The folding pusher propeller of a survey drone is held on its motor shaft by a streamlined nut at the very tail. The shaft is M6 and stands out 12 mm from the propeller's hub, whose round middle is 24 mm across; two pins in the hub carry the torque, and thrust presses the hub toward the motor. When the blades fold aft, their roots leave a clear circle of 37 mm. The nut turns at up to 9,000 rpm in rain and dust, and crews must be able to tighten and remove it with a simple tool. Production is 40 a year.

Neither thrust nor torque loads this nut; it only has to clamp, run true and end the hub smoothly. Turning from 6061 bar gives all three, with thread and outside on one axis. It is painted against the weather.

The body is 34 mm in diameter, 1.5 mm inside the folded blades' circle all round, and 32 mm long. A 6 mm long band runs into an arc, which meets a 6 mm tip radius without an edge.

A 20 mm neck, 3 mm long, bears wholly on the hub's 24 mm middle. The M6 thread is 14 mm deep, so the shaft's 12 mm engages fully and never bottoms; the drilling goes on to 18 mm to give the tap room.

Flats would spoil the round outside. Two opposite 3 mm holes, 6 mm deep, take a pin spanner instead, and balance each other.

Vibration, and the motor's braking at each stop, could unscrew the nut and lose the propeller. It therefore goes on with medium thread locker, which the spanner can still break; at each refitting the threads are cleaned, and fresh locker is applied and left to cure before flight.

The model, in FreeCAD:

```python
"""Spinner."""

import math

import FreeCAD as App
import Part
from FreeCAD import Vector

SHAFT_D = 6
SPINNER_D, SPINNER_L, SPINNER_BAND, SPINNER_TIP = 34, 32, 9, 6
SPINNER_NECK, SPINNER_THREAD, SPINNER_DRILL, SPANNER_HOLE = (20, 3), 14, (5, 18), (3, 6, 6)
SIDES = (1, -1)


def bar(start, way, d, length):
    """A round bar from a point along a direction."""
    return Part.makeCylinder(d / 2, length, Vector(*start), Vector(*way))


def spinner_arc():
    """The radius of the spinner's flank, and the point (r, z) where this runs into the round tip."""
    r, rise = SPINNER_D / 2, SPINNER_L - SPINNER_TIP - SPINNER_BAND
    flank = (r * r + rise * rise - SPINNER_TIP ** 2) / (2 * (r - SPINNER_TIP))
    share = SPINNER_TIP / (flank - SPINNER_TIP)
    return flank, ((flank - r) * share, SPINNER_L - SPINNER_TIP + rise * share)


def arc_point(r, z, radius, angle):
    """The point at an angle on a circle about (r, z) in the XZ plane."""
    return Vector(r + radius * math.cos(angle), 0, z + radius * math.sin(angle))


flank, blend = spinner_arc()
neck_r, neck_l = SPINNER_NECK[0] / 2, SPINNER_NECK[1]

top = Vector(0, 0, SPINNER_L)
band_end = Vector(SPINNER_D / 2, 0, SPINNER_BAND)
blend_point = Vector(blend[0], 0, blend[1])
blend_angle = math.atan2(blend[1] - (SPINNER_L - SPINNER_TIP), blend[0])
flank_mid = arc_point(SPINNER_D / 2 - flank, SPINNER_BAND, flank, blend_angle / 2)
tip_mid = arc_point(0, SPINNER_L - SPINNER_TIP, SPINNER_TIP, (blend_angle + math.pi / 2) / 2)

outline = Part.makePolygon([
    top,
    Vector(0, 0, 0),
    Vector(neck_r, 0, 0),
    Vector(neck_r, 0, neck_l),
    Vector(SPINNER_D / 2, 0, neck_l),
    band_end,
])
profile = Part.Wire(outline.Edges + [
    Part.Arc(band_end, flank_mid, blend_point).toShape(),
    Part.Arc(blend_point, tip_mid, top).toShape(),
])
p = Part.Face(profile).revolve(Vector(0, 0, 0), Vector(0, 0, 1), 360)

p = p.cut(Part.makeCylinder(SHAFT_D / 2, SPINNER_THREAD))  # M6
p = p.cut(Part.makeCylinder(SPINNER_DRILL[0] / 2, SPINNER_DRILL[1]))
for side in SIDES:
    p = p.cut(bar((side * SPINNER_D / 2, 0, SPANNER_HOLE[2]), (-side, 0, 0), *SPANNER_HOLE[:2]))

result = p
Part.show(result)
```
